Design the part that holds a below-elbow limb inside a prosthetic arm and carries its battery and two muscle sensors. Datum: centre of the wrist seam; X to the fingers, Y to the thumb, Z to the back of the hand.

- Limb: ends at x = -107.6. Its surface and the inside of the outer socket come as scans; leave 0.3 mm for sealant at the brim.
- Outer socket's bulkhead, rear face x = -57: four M3 screws at y ±16, z ±10; two M2.5 lid screws at y ±16.5, z 0. Moment here: 4.5 N m.
- Battery: 52 × 21 × 35 mm (X, Y, Z), front at x = -52, cushions of 1.5 mm foam, squeezed to 1.05 mm, on both Y sides.
- Sensor seals: groove 1.6 mm wide, starting 2 mm outward of the skin, for windows of 34.2 mm (along X) × 25.2 mm, corners 6.6 mm. Centres (-139, -2, 37), outward (0.27, 0, 1), and (-139, -7, -14.5), outward (0.14, 0, -1).

Sweat and skin contact all day. 300 a year.

The surfaces come from scans, and cup, battery bay and screw flange belong in one body. A mould for that would need deep cores in two directions, so I sinter it in PA12 and seal it with a skin-safe lacquer.

The wall is 1.6 mm, which also fills the seals' groove. A curved wall would fill it only in places, so the cup ramps in to a flat land round each window.

The bay is 23.1 × 36 mm: the pack with its cushions in Y, and 0.5 mm a side in Z. Its floor, between bay and limb, is 3.1 mm thick.

At the bulkhead a 9 mm deep flange takes threaded inserts. With screw rows 20 mm apart, 4.5 N m pulls each of two screws with 113 N. The brim follows the outer socket's inside, 0.3 mm clear for the sealant. Left square, its trimmed edge would bear on the arm all day with two sharp corners and chafe it, so both corners are rounded to 0.7 mm, all the way round. The 1.6 mm wall has room for both, with 0.2 mm between them.

The model, in CadQuery:

```python
"""Inner socket."""

import math
import cadquery as cq

SOCKET_BRIM = [
    (-222, -42, 34, -30, 58.5, 3.1, 2.2, 16, 2.6, 0.17),
    (-203, -42, 34, -29.5, 58.5, 3, 2.2, 22, 1.95, 0.165),
    (-187, -42, 34, -29, 58, 2.7, 2.2, 18, 1.46, 0.16),
    (-172, -42, 34, -28.5, 57.5, 2.4, 2.2, 11, 1.13, 0.14),
]
SOCKET = SOCKET_BRIM + [
    (-155, -42.5, 36, -33, 55.5, 2.4, 2.2, 6, 1.02, 0.06),
    (-135, -43, 38, -38, 51, 2.3, 2, 2, 1, 0.01),
    (-110, -42, 41, -38, 44, 2.1, 1.7, 0, 1, 0),
    (-78, -38, 35.5, -37.5, 35, 2.1, 1.75, 0, 1, 0),
    (-46, -33, 30.5, -36, 29, 2.1, 2.2, 0, 1, 0),
    (-19, -27.5, 27.5, -29, 26.5, 2, 2.1, 0, 1, 0),
    (-2.5, -26, 26, -26, 26, 2, 2, 0, 1, 0),
]
SOCKET_STEPS = 3  # sections from one row to the next
SOCKET_WALL = 2.2
LINER_TRIM = [(-140, 50), (-165, 47.5), (-194, 45), (-207, 25), (-205, -10), (-192, -50)]
LINER_CUP = [
    (-157, -38.5, 30.5, -23, 48.5, 2.3, 2.2, 6, 1, 0.12),
    (-142, -37.5, 29, -18.5, 42.5, 2.4, 2.3, 2, 1, 0.07),
    (-126, -35.5, 27, -16.5, 38, 2.3, 2.3, 0, 1, 0.03),
    (-113, -28, 20, -11, 31, 2, 2, 0, 1, 0),
    (-106, -14, 9, -2, 18, 2, 2, 0, 1, 0),
]
LINER_WALL, LINER_GAP = 1.6, 0.3  # the gap at the brim is filled with adhesive sealant
BRIM_ROUND = 0.7  # on both corners of the trimmed edge, which bears on the arm
BATTERY = (52, 21, 35)
BATTERY_FRONT = -52
BAY_PLAY = 0.5
CUSHION_GAP = 1.05
BULKHEAD_FROM = -57
BULKHEAD_W = 30
LID_SCREW_Y = 16.5
LINER_SCREWS, LINER_FLANGE = [(y, z) for y in (16, -16) for z in (10, -10)], 9
ELECTRODE = (27, 18, 10)
ELECTRODE_R = 3
SEAL_WALL = 3.6
SEAL_LIP = 4.6
RIM_FROM = 2
RIM_TO = 3.6
SEAL_TOP = 4.6
LAND_RAMP = 4
ELECTRODES = {  # on the skin, z outward
    "extensor": cq.Plane((-139, -2, 37), xDir=(1, 0, -0.27), normal=(0.27, 0, 1)),
    "flexor": cq.Plane((-139, -7, -14.5), xDir=(1, 0, 0.14), normal=(0.14, 0, -1)),
}


def eased(rows, steps):
    """The rows, with further ones between them on curves that never overshoot."""
    rates = [[v - u for u, v in zip(a, b)] for a, b in zip(rows, rows[1:])]
    slopes = [rates[0], *([2 * p * q / (p + q) if p * q > 0 else 0 for p, q in zip(a, b)] for a, b in zip(rates, rates[1:])), rates[-1]]
    return [
        [(1 + 2 * t) * (1 - t) ** 2 * a + t * (1 - t) ** 2 * p + t * t * (3 - 2 * t) * b + t * t * (t - 1) * q
         for a, b, p, q in zip(rows[k], rows[k + 1], slopes[k], slopes[k + 1])]
        for k in range(len(rates)) for t in (i / steps for i in range(steps))
    ] + [list(rows[-1])]


def oval(a, b, above, below, count):
    """Evenly spaced points round an oval of half sizes a and b, starting underneath."""
    fine = []
    for k in range(721):
        c, s = polar(1, k / 2 - 90)
        n = above if s > 0 else below
        r = (abs(c) ** n + abs(s) ** n) ** (-1 / n)
        fine.append((a * r * c, b * r * s))
    run = [0]
    for p, q in zip(fine, fine[1:]):
        run.append(run[-1] + math.dist(p, q))
    points, i = [], 0
    for k in range(count):
        along = run[-1] * k / count
        while run[i + 1] <= along:
            i += 1
        share = (along - run[i]) / (run[i + 1] - run[i])
        points.append(tuple(u + (v - u) * share for u, v in zip(fine[i], fine[i + 1])))
    return points


def ring(x, y0, y1, z0, z1, above, below, count=24):
    return [cq.Vector(x, (y0 + y1) / 2 + y, (z0 + z1) / 2 + z) for y, z in oval((y1 - y0) / 2, (z1 - z0) / 2, above, below, count)]


def inset(rings, wall):
    """Rings that lie one wall further in; the first and the last stay in their planes."""
    inner = []
    for i, points in enumerate(rings):
        n = len(points)
        if i in (0, len(rings) - 1):
            ways = [(points[n // 3] - points[0]).cross(points[2 * n // 3] - points[0])] * n
        else:
            ways = [b - a for a, b in zip(rings[i - 1], rings[i + 1])]
        inner.append([p - (points[(k + 1) % n] - points[k - 1]).cross(ways[k]).normalized() * wall for k, p in enumerate(points)])
    return inner


def outline(points):
    return cq.Wire.assembleEdges([cq.Edge.makeSpline(points, periodic=True, parameters=list(range(len(points) + 1)))])


def skin(rings):
    return cq.Workplane(obj=cq.Solid.makeLoft([outline(points) for points in rings]))


def socket_rings(rows):
    rings = []
    for *row, lean, stretch, pinch in eased(rows, SOCKET_STEPS):
        points, middle, half = [], (row[1] + row[2]) / 2, (row[2] - row[1]) / 2
        for p in ring(*row, count=28):
            up = (p.y - middle) / half
            y = p.y + half * (stretch - 1) * max(up, 0) ** 2
            share = min(max((y + 12) / 42, 0), 1)
            points.append(cq.Vector(p.x + lean * (y - middle) / (half * stretch), y, p.z + (row[4] - p.z) * pinch * share * share * (3 - 2 * share)))
        rings.append(points)
    return rings


def beyond_trim(line):
    return (
        cq.Workplane("XY", origin=(0, 0, -90))
        .spline(line)
        .lineTo(-270, line[-1][1])
        .lineTo(-270, 120)
        .lineTo(line[0][0], 120)
        .close()
        .extrude(180)  # in one piece, so that the trimmed edge is a single face
    )


def polar(r, angle):
    return r * math.cos(math.radians(angle)), r * math.sin(math.radians(angle))


def block(x0, x1, y0, y1, z0, z1):
    return cq.Workplane("XY").box(x1 - x0, y1 - y0, z1 - z0, centered=False).translate((x0, y0, z0))


def bores(d, points, depth):
    """Bores from the bulkhead's face back into the liner."""
    return cq.Workplane("YZ", origin=(BULKHEAD_FROM, 0, 0)).pushPoints(points).circle(d / 2).extrude(-depth)


def battery_bay(wall=0.0, front=BATTERY_FRONT + 1):
    length, half_thick, half_wide = BATTERY[0] + BAY_PLAY + wall, BATTERY[1] / 2 + CUSHION_GAP + wall, BATTERY[2] / 2 + BAY_PLAY + wall
    return block(BATTERY_FRONT - length, front, -half_thick, half_thick, -half_wide, half_wide)


def round_electrode(grow, low, high):
    """The outline of an electrode's case, grown, between two heights over the skin."""
    return (
        cq.Workplane("XY", origin=(0, 0, low))
        .rect(ELECTRODE[0] + 2 * grow, ELECTRODE[1] + 2 * grow)
        .extrude(high - low)
        .edges("|Z")
        .fillet(ELECTRODE_R + grow)
    )


def at_electrodes(part):
    """The part at each electrode's seat."""
    return cq.Workplane("XY").newObject([part.val().moved(cq.Location(seat)) for seat in ELECTRODES.values()])


def liner_rings():
    brim = inset(socket_rings(SOCKET), SOCKET_WALL + LINER_GAP)[: SOCKET_STEPS * (len(SOCKET_BRIM) - 1) + 1]
    x, y0, y1, z0, z1, *rest = SOCKET_BRIM[-1]
    less = SOCKET_WALL + LINER_GAP
    return brim + socket_rings([(x, y0 + less, y1 - less, z0 + less, z1 - less, *rest), *LINER_CUP])[1:]


rings = liner_rings()

# the cup's wall ramps in to a flat land at each window, so that the rim fills the seal's groove all round
land = (
    round_electrode(SEAL_LIP + LINER_WALL + LAND_RAMP, RIM_FROM, ELECTRODE[2])
    .faces("<Z")
    .edges()
    .chamfer(LAND_RAMP)
)

room = (
    skin(inset(rings, LINER_WALL))
    .cut(block(LINER_CUP[-1][0] - LINER_WALL, BULKHEAD_FROM, -100, 100, -100, 100))
    .cut(at_electrodes(land))
)

liner = (
    skin(rings)
    .union(battery_bay(LINER_WALL, BULKHEAD_FROM + 4).translate((-4, 0, 0)))
    .union(block(BULKHEAD_FROM - LINER_FLANGE, BULKHEAD_FROM, -LID_SCREW_Y - 4, LID_SCREW_Y + 4, 0.5 - BULKHEAD_W / 2, BULKHEAD_W / 2 - 0.5))
    .union(at_electrodes(round_electrode(SEAL_LIP + LINER_WALL, -6, RIM_TO)))
    .cut(room)
    .cut(beyond_trim(LINER_TRIM))
    .faces("%EXTRUSION")  # only the trimmed edge is of that type
    .edges()
    .fillet(BRIM_ROUND)
    .cut(battery_bay())
    .cut(bores(3.5, [(LID_SCREW_Y, 0), (-LID_SCREW_Y, 0)], 6.5))
    .cut(bores(4, LINER_SCREWS, LINER_FLANGE))
)
for grow, low, high in ((SEAL_WALL, 0, SEAL_TOP), (SEAL_LIP + 0.1, -6, RIM_FROM), (SEAL_LIP + 0.1, RIM_TO, 8)):
    liner = liner.cut(at_electrodes(round_electrode(grow, low, high)))

result = liner
```
